- Carries the small servo that turns a robot car's sensor head, so that both can be lifted off the deck together.
- Datum: the servo's output axis at the deck's top face; x points aft.
- Deck: M3 fixings at (-7, ±12.5) and (13, ±12.5), and an opening of 34.3 x 14.2 mm centred at x = 5.3.
- Servo: case 22.8 x 12.2 mm, from x = -6.1 to 16.7, going down into the deck's opening. Its ears rest on top, with 2.2 mm holes at x = -8.6 and 19.2.
- The servo's lead, 3.3 x 1.1 mm, leaves the case's front end 11 mm below the ears. It has to get past as the servo is lowered in.
- Servo torque: up to 0.18 N m.
- 5,000 a year, indoors.

Laser-cut acrylic, 3 mm and clear, does the job: all the features go straight through a flat plate of 40 x 36 mm with 7 mm corners.

The opening is 23.3 x 12.7 mm, 0.25 mm bigger than the case on every side, so the case itself is located. That gap is too small for the lead. A notch 5 mm wide therefore reaches 1.5 mm beyond the case's front end, and the 1.1 mm thick lead slips through it.

The ear screws are M2 with nuts below. Their places are 2.4 mm slots that run into the opening. The front nut still bears on the plate ahead of the notch.

Four 3.4 mm holes take the deck screws. They lie 16 mm from their common centre, so stall torque loads each with 180 / (4 x 16) = 2.8 N.

CAD program (CadQuery, mm):

```python
"""Servo plate."""

import cadquery as cq

SIDES = (-1, 1)  # left, right
M3_CLEAR = 3.4
M2_CLEAR = 2.4
SERVO_L = 22.8
SERVO_W = 12.2
SERVO_PITCH = 27.8
SERVO_NOSE = 6.1
SERVO_MID = SERVO_L / 2 - SERVO_NOSE
CLEAR_T = 3
PLATE_FRONT, PLATE_BACK, PLATE_W, PLATE_R = -16, 24, 36, 7
PLATE_HOLES = [(x, side * 12.5) for x in (-7, 13) for side in SIDES]
LEAD_NOTCH_W, LEAD_NOTCH_L = 5, 1.5  # beyond the servo's case, for its lead on the way in


def rounded_plate(x, length, width, radius):
    return (
        cq.Workplane("XY", origin=(x, 0, 0))
        .rect(length, width)
        .extrude(CLEAR_T)
        .edges("|Z")
        .fillet(radius)
    )


plate = rounded_plate(
    (PLATE_FRONT + PLATE_BACK) / 2, PLATE_BACK - PLATE_FRONT, PLATE_W, PLATE_R
)
servo = rounded_plate(SERVO_MID, SERVO_L + 0.5, SERVO_W + 0.5, 0.5)
ear_screws = (
    cq.Workplane("XY", origin=(SERVO_MID, 0, 0))
    .slot2D(SERVO_PITCH + M2_CLEAR, M2_CLEAR)  # for the ear screws
    .extrude(CLEAR_T)
)
lead_notch = rounded_plate(-SERVO_NOSE, 2 * LEAD_NOTCH_L, LEAD_NOTCH_W, 0.5)
holes = cq.Workplane("XY").pushPoints(PLATE_HOLES).circle(M3_CLEAR / 2).extrude(CLEAR_T)

result = plate.cut(servo).cut(ear_screws).cut(lead_notch).cut(holes)
```
